A lamp tower over a metre tall is bolted to the 9 mm plywood lid of a robot's box, and the lid alone is too limp for it. Two of these parts lie across the lid's underside, each under one pair of M6 tower bolts that stand 200 mm apart, 100 mm either side of the middle. The box is 372 mm wide inside, and the lid is screwed down near its corners, 173.5 mm from the middle. A 40 N push at the tower's top makes 42 N m at the lid, so a bolt can pull with up to 150 N when the push is diagonal. Twenty a year.

Each bolt pulls 73.5 mm inside the lid's screws, so the bending moment at the bolt is at most 150 N x 73.5 mm = 11 N m. A pine batten 40 mm wide and 20 mm thick, with its grain along the length, keeps 33 mm of width beside the 6.6 mm hole. That gives 5 MPa, a small part of what pine bears, so the size serves stiffness more than strength.

It is 370 mm long and thus reaches almost from wall to wall, with 1 mm free at each end for lowering the lid. The 40 mm width gives a good glue face and room for wide washers under the nuts. Planed stock only has to be sawn and drilled twice in a jig; a steel angle would do the same, but it can't simply be glued to the lid.

CAD program (CadQuery, mm):

```python
"""Stiffener."""

import cadquery as cq

SIDES = (-1, 1)  # left, right
CLEAR = {3: 3.4, 3.5: 4, 4: 4.5, 5: 5.5, 6: 6.6, 8: 9, 10: 10.5}
TOWER_BOLT = 100
STIFFENER_L, STIFFENER_W, STIFFENER_T = 370, 40, 20

stiffener = (
    cq.Workplane("XY")
    .box(STIFFENER_L, STIFFENER_W, STIFFENER_T)
    .faces(">Z")
    .workplane()
    .pushPoints([(s * TOWER_BOLT, 0) for s in SIDES])
    .hole(CLEAR[6])
)

result = stiffener
```
